- The wheel receives torque from a 12-tooth pinion at 33:12 and hands it to a pinion pressed into its middle.
- Datum: the shoulder of that pressed pinion, z = 0. Its hardened, serrated seat is 5.93 mm across with 11 teeth, and reaches z = 2.3 mm.
- Driver: module 0.4, 25 degrees, shift +0.25, hardened steel, on 9.0 mm centres, teeth from z = -0.65 to 2.35 mm.
- A fixed boss faces the wheel's middle at z = 2.45 mm.
- Opposite the driver, a 6.7 mm hub turns on an axis 10.5 mm away.
- Holding torque 0.45 N m; about 570 rpm; greased.
- 5,000 pieces a year.

Centres and ratio give 33 teeth at module 0.4. The tips are 13.8 mm across, which passes the neighbouring hub with about 0.2 mm, so a bigger wheel would not fit.

At 0.45 N m the teeth carry 68 N, or 75 N along the line of action. Over a 2.3 mm face the contact pressure is about 1,270 MPa. Heat-treated 42CrMo4 with 900 MPa yield begins to give near 1,500, so it needs no further hardening, and its bore stays as machined.

The wheel is a plain disc, turned from bar and hobbed. Its 5.9 mm bore is 0.03 mm under the serrated seat, which bites into it as it is pressed in. The joint carries 0.45/0.00295 = 153 N, shared by 11 serrations. A small lead-in at one end starts the press straight.

CAD program (CadQuery, mm):

```python
"""Third wheel, drawn upside down: its face at z = 2.3, with the bore's lead-in, lies on the pinion's shoulder, and z = 0 faces the fixed boss."""

import cadquery as cq
from math import acos, cos, pi, radians, sin, tan

EDGE = 0.1  # edge break of small turned pieces

WHEEL_3_MODULE = 0.4
WHEEL_3_TEETH = 33
WHEEL_3_SHIFT = -0.25
WHEEL_3_ANGLE = 25
WHEEL_3_BACKLASH = 0.015
WHEEL_3_ADDENDUM = 1
WHEEL_3_T = 2.3
WHEEL_3_BORE = 5.9

pitch_r = WHEEL_3_MODULE * WHEEL_3_TEETH / 2
tip_r = WHEEL_3_MODULE * (WHEEL_3_TEETH + 2 * (WHEEL_3_ADDENDUM + WHEEL_3_SHIFT)) / 2
root_r = WHEEL_3_MODULE * (WHEEL_3_TEETH - 2.5 + 2 * WHEEL_3_SHIFT) / 2


def on_circle(r, angle):
    return r * cos(angle), r * sin(angle)


def half(r):
    """Half the angle that a tooth spans at radius r."""
    angle = radians(WHEEL_3_ANGLE)
    thick = WHEEL_3_MODULE * (pi / 2 + 2 * WHEEL_3_SHIFT * tan(angle)) - WHEEL_3_BACKLASH
    a = acos(pitch_r * cos(angle) / r)
    return thick / (2 * pitch_r) + tan(angle) - angle - tan(a) + a


def teeth():
    """Involute teeth, the first on +X."""
    mid_r = (root_r + tip_r) / 2
    step = 2 * pi / WHEEL_3_TEETH
    outline = cq.Workplane("XY").moveTo(*on_circle(root_r, -half(root_r)))
    for k in range(WHEEL_3_TEETH):
        a = k * step
        outline = (
            outline
            .threePointArc(on_circle(mid_r, a - half(mid_r)), on_circle(tip_r, a - half(tip_r)))
            .threePointArc(on_circle(tip_r, a), on_circle(tip_r, a + half(tip_r)))
            .threePointArc(on_circle(mid_r, a + half(mid_r)), on_circle(root_r, a + half(root_r)))
            .threePointArc(on_circle(root_r, a + step / 2), on_circle(root_r, a + step - half(root_r)))
        )
    return outline.close()


result = (
    teeth()
    .extrude(WHEEL_3_T)
    .faces(">Z")
    .workplane(origin=(0, 0, WHEEL_3_T))
    .hole(WHEEL_3_BORE)
    .faces(">Z")
    .edges(cq.selectors.NearestToPointSelector((0, 0, WHEEL_3_T)))
    .chamfer(EDGE)
)
```
